Design the carrier for a vacuum cleaner's flat felt filter, which is bonded to its underside. Suction of 0.3 kPa lifts the filter, about 2 N in all.

Datum: centre line of the bin, y forward; z from the felt's top face; mm.
- The tray round it is T-shaped: arm walls at x ±74.3, y -2.8 and 31.8; stem walls at x ±45.8. An arched wall of radius 42.8 is centred at y -62.
- The felt reaches to 0.4 from these walls, is 0.5 thick and ends at y -44. Its ledge is 2.3 wide along the walls and 8 to 14 at the arch.
- The bin's cover presses down at z 1.75: along the walls, on a line 1.1 to 2.2 from them, and at the arch with three fins, at radius 43.5 to 47.5.
- The cover's underside is at z 7.
- Users lift the filter out with two fingers.
- As much felt as possible should stay open.
- Yearly need: 100,000.

The felt can't hold itself against 2 N of lift or be gripped cleanly, so it gets a moulded ABS grid 1.9 mm thick. That is 0.15 mm more than the cover leaves, and the difference squeezes the felt onto its ledge. Frame, tray and cover can each be off by 0.05 to 0.1 mm, so under a 1.8 mm frame, with a squeeze of only 0.05 mm, the felt would lie loose in many bins, and dust could slip under it at the arch. Three parts off by 0.1 mm the same way would still use up 0.3 mm, so the frame's mould must be fitted to the first trays and covers, until the felt is held all round and the cover still snaps shut.

The outline stays 0.8 mm inside the tray's straight walls and 0.4 mm from the arched one, and laps 1.5 mm over the ledge along the straight walls. Ahead of y -30, solid borders 3 mm wide run along these walls, under the cover's clamping line. Ledge and clamping line reach only 1.5 mm in from the frame's edge, and the other 1.5 mm stiffens it. Borders of 6 to 7.5 mm would shut off 4.5 to 6 mm of felt that should stay open. Behind y -30, the tray's floor is solid from arch to wall, and so is the frame: windows there would gain nothing, and would run to within 0.8 mm of the frame's rear end. At the arch the border is only 2.8 mm wide, since the three fins hold it at separate points and air must pass between them.

Bars 1.6 mm wide divide the field into 22 windows, the largest about 27 x 15 mm, so the felt is backed at spans of 15 mm or less. The two rearmost windows lie mostly over the wide ledge at the arch, and pass little air. Two bars are widened to 3 mm and rise 2.1 mm as finger grips. They end 3 mm below the cover. All faces open straight, so the mould needs no slides. The frame shrinks onto 22 cores and would cling to straight ones, so the outline and the windows have 1° of draft, which takes only 0.03 mm a side. They lean the same way as the grips, so one half of the mould shapes them all, and the half at the felt's side is flat.

The part in CadQuery (millimetres):

```python
"""Filter frame. The felt's top face, z 0 in the brief, lies at z = 64.5 here."""

from math import radians, tan
import cadquery as cq

DRAFT = 1
SIDES = (1, -1)  # right, left
ARM_X, ARM_Y0, ARM_Y1, STEM_X = 80.5, -9, 38, 52
FAN = (0, -62)
GRILLE_OUT = 41
GRILLE_Y = -45
BIN_WALL = 1.5
BIN_TRAY = 62.5
FRAME_IN = 7
FILTER_Z, FILTER_T = BIN_TRAY + BIN_WALL, 0.5
FILTER_PITCH, FILTER_ROWS, FRAME_TOP = 18.8, (14.5, -2, -18.5), FILTER_Z + FILTER_T + 1.9  # the cover squeezes the felt by 0.15

z = FILTER_Z + FILTER_T
height = FRAME_TOP - z
lean = height * tan(radians(DRAFT))


def tee(z0, inset, rear, armpit, corner=0):
    """A closed T at height z0, inset from the tray's outline and cut off straight at the rear."""
    stem, arm, y0, y1 = STEM_X - inset, ARM_X - inset, ARM_Y0 + inset, ARM_Y1 - inset
    right = [(stem, rear, 0), (stem, y0, armpit), (arm, y0, corner), (arm, y1, corner)]
    corners = right + [(-x, y, r) for x, y, r in right[::-1]]
    points = [cq.Vector(x, y, 0) for x, y, _ in corners]
    plan = cq.Workplane("XY", origin=(0, 0, z0)).moveTo(stem, rear)
    for k in range(1, len(corners)):
        radius = corners[k][2]
        a = (points[k] - points[k - 1]).normalized()
        b = (points[(k + 1) % len(points)] - points[k]).normalized()
        start, end = points[k] - a * radius, points[k] + b * radius
        plan = plan.lineTo(start.x, start.y)
        if radius:
            plan = plan.tangentArcPoint((end.x, end.y), relative=False)
    return plan.close()


def fan_cone(r0, r1):
    """A cone about the fan's axis, with radius r0 at the felt and r1 at the frame's top."""
    return cq.Workplane(obj=cq.Solid.makeCone(r0, r1, height, cq.Vector(*FAN, z), cq.Vector(0, 0, 1)))


def bars(points, width, length):
    """Bars of the given size at the frame's top, which widen by the draft towards the felt."""
    return (
        cq.Workplane("XY", origin=(0, 0, z))
        .pushPoints(points)
        .rect(width + 2 * lean, length + 2 * lean)
        .extrude(height, taper=DRAFT)
    )


# The frame laps 1.5 over the bin's ledge, with the sheet between them.
frame = (
    tee(z, FRAME_IN, GRILLE_Y + 1, 4 + FRAME_IN, 3)
    .extrude(height, taper=DRAFT)
    .cut(fan_cone(GRILLE_OUT + 2.2, GRILLE_OUT + 2.2 + lean))
)

inset = FRAME_IN + 3  # leaves borders of 3; behind y -30 the tray's floor is solid, and so is the frame
grip_length = FILTER_ROWS[0] - FILTER_ROWS[1]
grip_points = [(s * FILTER_PITCH, (FILTER_ROWS[0] + FILTER_ROWS[1]) / 2) for s in SIDES]
field = (
    tee(FRAME_TOP, inset, -30, 4 + inset)
    .extrude(-height, taper=DRAFT)
    .cut(fan_cone(GRILLE_OUT + 5 + lean, GRILLE_OUT + 5))
    .cut(bars([(k * FILTER_PITCH, -10) for k in (-3, -1, 0, 1, 3)], 1.6, 100))
    .cut(bars([(k * FILTER_PITCH, (FILTER_ROWS[1] + 40) / 2) for k in (-2, 2)], 1.6, 40 - FILTER_ROWS[1]))
    .cut(bars([(0, y) for y in FILTER_ROWS], 160, 1.6))
    .cut(bars(grip_points, 3, grip_length))
)
cores = field.solids().filter(lambda s: s.Volume() > 20)  # leaves out the slivers beside the fan

grips = (
    cq.Workplane("XY", origin=(0, 0, FRAME_TOP))
    .pushPoints(grip_points)
    .rect(3, grip_length)
    .extrude(z + 4 - FRAME_TOP, taper=3)
)

result = frame.cut(cores).union(grips)  # cored from above, so that the mould's lower half is flat
```
